A rail is wanted along the top of each side of a 125 kg cabinet, above a removable side panel. The same part, turned half round, serves the other side. Datum: middle of the outer top edge; x inward, y along the rail, z up.

Corner posts and cross rails end at y ±255, and the rail joins them. The panel's opening starts at z -28; the panel's outer face is at x 9.2 and its top edge 1.5 mm lower.

Inside, two uprights of the equipment rack have their outer faces at x 40. Each rises past the rail as a lifting ear 25 mm wide, and the rail holds it. The ears are centred on y -143 and 235.5, or on 143 and -235.5 on the other side.

The cabinet is lifted by four ears on 1 m slings to one hook. If two diagonal slings carry everything, each ear takes 613 N upward and 121 N inward. Indoor use; 3,000 pieces a year.

The rail holds the rack's uprights sideways and closes the top of the panel opening. It is laser cut and folded from 1.21 mm steel, 510 mm long, with three bends, and powder coated with the welded frame.

The top flange is 40 mm wide, so its inner edge meets the uprights. There it turns down 12 mm, which gives each ear a lap of 12 x 25 mm to be welded to. The ear's inward pull bends this flange in its own plane, where it is stiff: at most 121 N x 510 mm / 4 = 15 N m, or 48 MPa in the flange alone.

The outer face is 28 mm high and returns inward by 14 mm. Without that return, an 8 mm gap would stay open between the face and the panel.

The rail has no holes and both ends are alike, so it fits either side although the ears come at different places.

The part in build123d (millimetres):

```python
"""Top rail. Rail over a side panel; the uprights lap on its inner lip."""

from math import acos, tan
from build123d import *

SHEET = 1.21
DEPTH = 590
HEAD = 28
POST_SIDE = 40
TOP_FLANGE, RAIL_LIP, RAIL_RETURN = 40, 12, 14
OPENING_D = DEPTH - 2 * POST_SIDE


def left_of(heading):
    return Vector(-heading.Y, heading.X)


def folded(plane, points, t, radius=None):
    """Section of sheet that is bent along the points; the metal lies left of their way."""
    line = [Vector(*p) for p in points]
    ways = [(b - a).normalized() for a, b in zip(line, line[1:])]
    with BuildSketch(plane) as section:
        with BuildLine():
            for offset in (0, t):
                here = line[0] + left_of(ways[0]) * offset
                for corner, before, after in zip(line[1:], ways, ways[1:]):
                    outside = before.cross(after).Z > 0
                    setback = ((radius or t) + t * outside) * tan(acos(before.dot(after)) / 2)
                    start = corner - before * setback + left_of(before) * offset
                    Line(here, start)
                    here = corner + after * setback + left_of(after) * offset
                    TangentArc(start, here, tangent=before)
                Line(here, line[-1] + left_of(ways[-1]) * offset)
            for end in (0, -1):
                Line(line[end], line[end] + left_of(ways[end]) * t)
        make_face()
    return section.sketch


path = [(TOP_FLANGE, -RAIL_LIP), (TOP_FLANGE, 0), (0, 0), (0, -HEAD), (RAIL_RETURN, -HEAD)]
with BuildPart() as rail:
    extrude(folded(Plane.XZ, path, SHEET), amount=OPENING_D / 2, both=True)

result = rail.part
```
